One end of a vacuum gripper is closed by a block that also makes the vacuum, from compressed air at up to 6 bar.

Datum: centre of the face towards the gripper's body, y up, in mm.
- Body: 250 x 46, over a gasket, with M5 threads at x = ±24 and ±119, y = ±17. Its chambers open within 222 x 20 and must be joined here.
- Two bought ejector cartridges, 11.8 diameter. Each goes in from the top under a G1/4 air fitting with 7 of thread. Its lower end rests 32 below the top, its suction ports lie about 22 below the top, and it exhausts downwards.
- Each exhaust leaves through a G1/4 silencer, 16 across flats, on the outer face.
- A hose to the vacuum switch: M5 fitting, 4 of thread, on the outer face.
- No more than 25 thick, since it hangs at the arm's end.
- Cardboard dust. Make 300 a year.

Everything can be cut from three sides, so I mill and drill the block from 6061-T6 plate in three set-ups and paint it. At 300 a year that needs no casting tool.

It is 252 x 48 x 22 mm, 1 mm over the body all round. A recess of 222 x 20 mm, 3 mm deep, joins the chambers. The ejectors stand at x = ±48, clear of the screws at 24. Each bore is threaded G1/4 for 9 mm and runs on at 11.8 mm to 32 mm deep. A narrower 10 mm hole below it forms the cartridge's stop and leads to the silencer's port at y = -15. The 11.8 mm bore is reamed to H8 (0 to +0.027 mm), so a cartridge of 11.8 mm slides in with 0.027 mm of play at most. A tap drill alone can cut 0.1 mm too wide, and compressed air would leak past the cartridge into the vacuum; paint or a burr in the bore would jam it. So the bore is reamed before the thread is tapped, the burrs of the thread and of the 6 mm suction hole, which breaks into the bore, are taken off, and a plug as long as the bore masks it when the block is painted.

The bores lie 12 mm from the body's face, 1 mm off the middle, because the recess takes metal from that side. About 3 mm stays there and 4 mm outside. A 6 mm hole links each ejector's suction ports to the recess, and a 3 mm hole in the centre leads to the switch. The M5 heads are sunk 6 mm.

The model, in build123d:

```python
"""Ejector block."""

import math
from types import SimpleNamespace as Sizes
from build123d import *

PITCH = {3: 0.5, 4: 0.7, 5: 0.8, 6: 1, 8: 1.25, 10: 1.5, 12: 1.75, 16: 2}
TAP_DRILL = {3: 2.5, 4: 3.3, 5: 4.2, 6: 5, 8: 6.8, 10: 8.5, 12: 10.2, 16: 14}
CLEAR = {3: 3.4, 4: 4.5, 5: 5.5, 6: 6.6, 8: 9, 10: 11, 12: 13.5, 16: 17.5}
G14 = (13.16, 1.337)
PROFILE_W = 250
PROFILE_H = 46
EJECTOR_BLOCK_T = 22
BLOCK_OVER = 1
EJECTOR_Y = 48
EJECTOR_D = 11.8  # H8, reamed before the thread is tapped, and masked from paint
EJECTOR_SEAT = 32
EXHAUST_AT = -15
EJECTOR_CHANNEL = 3
CUP_PITCH = (41, 48)


def half_section(*points):
    """A section about the z axis through points (r, z); a third number is the radius of the arc that ends there."""
    with BuildSketch(Plane.XZ) as section:
        with BuildLine():
            for a, b in zip(points, points[1:] + points[:1]):
                if len(b) > 2:
                    RadiusArc(a[:2], b[:2], b[2])
                elif math.dist(a[:2], b) > 1e-6:
                    Line(a[:2], b)
        make_face()
    return section.sketch


def drilled(at, along, d, depth, blind=False, cbore=None, csk=0, ream=False):
    return Sizes(at=Vector(at), along=Vector(along).normalized(), d=d, depth=depth, blind=blind, cbore=cbore, csk=csk, ream=ream, tap=0)


def tapped(at, along, m, depth, blind=True, pitch=None, deep=0):
    """Thread m, depth long; a blind one is drilled three pitches further, or as deep as given."""
    hole = drilled(at, along, round((m - pitch) * 20) / 20 if pitch else TAP_DRILL[m], deep or depth + 3 * (pitch or PITCH[m]) * blind, blind)
    hole.tap, hole.tap_depth, hole.pitch = m, depth, pitch or PITCH[m]
    return hole


def drill(holes):
    """Cuts the holes out of the piece that is being built."""
    tools = []
    for h in holes:
        r = h.d / 2
        wall = [(h.tap / 2, -0.5), (h.tap / 2, h.tap_depth), (r, h.tap_depth)] if h.tap else [(r, -0.5)]
        if h.cbore:
            wall = [(h.cbore[0] / 2, -0.5), (h.cbore[0] / 2, h.cbore[1]), (r, h.cbore[1])]
        if h.csk:
            wall = [(h.csk / 2 + 0.5, -0.5), (r, h.csk / 2 - r)]
        tool = Solid.revolve(half_section((0, -0.5), *wall, (r, h.depth), (0, h.depth + 0.6 * r * h.blind)).face(), 360, Axis.Z)
        tools.append(Plane(h.at, z_dir=h.along) * tool)
    add(tools, mode=Mode.SUBTRACT)


UP = (0, 0, 1)
DOWN = (0, 0, -1)


def corners(x, y):
    return [(a * x, b * y) for a, b in ((1, 1), (-1, 1), (-1, -1), (1, -1))]


PROFILE_SCREWS = [(y, z - PROFILE_H / 2) for across in (PROFILE_W / 2 - 6, CUP_PITCH[1] / 2) for y, z in corners(across, PROFILE_H / 2 - 6)]
BLOCK_W, BLOCK_H, MANIFOLD = PROFILE_W + 2 * BLOCK_OVER, PROFILE_H + 2 * BLOCK_OVER, (PROFILE_W - 28, 20)


def block_screw_holes(thick):
    return [drilled((y, z + PROFILE_H / 2, thick), DOWN, CLEAR[5], thick, cbore=(9.5, 6)) for y, z in PROFILE_SCREWS]


def ejector_block_holes():
    mid, holes = EJECTOR_BLOCK_T / 2 + 1, block_screw_holes(EJECTOR_BLOCK_T)
    for x in (-EJECTOR_Y, EJECTOR_Y):
        top = (x, BLOCK_H / 2, mid)
        holes += [tapped(top, (0, -1, 0), G14[0], 9, blind=False, pitch=G14[1]), drilled(top, (0, -1, 0), EJECTOR_D, EJECTOR_SEAT, blind=True, ream=True),
                  drilled(top, (0, -1, 0), 10, 41, blind=True),
                  drilled((x, 2, 0), UP, 6, mid - 2), tapped((x, EXHAUST_AT, EJECTOR_BLOCK_T), DOWN, G14[0], 7, pitch=G14[1])]  # air, ejector, exhaust; suction; silencer
    return holes + [tapped((0, 0, EJECTOR_BLOCK_T), DOWN, 5, 8), drilled((0, 0, EJECTOR_BLOCK_T), DOWN, 3, EJECTOR_BLOCK_T)]  # to the vacuum switch


thick = EJECTOR_BLOCK_T
channel = EJECTOR_CHANNEL
holes = ejector_block_holes()

with BuildPart() as block:
    with BuildSketch():
        RectangleRounded(BLOCK_W, BLOCK_H, 3)
    extrude(amount=thick)
    with BuildSketch():
        RectangleRounded(*MANIFOLD, 6)
    extrude(amount=channel, mode=Mode.SUBTRACT)
    for hole in holes:
        drill([hole])

result = block.part
```
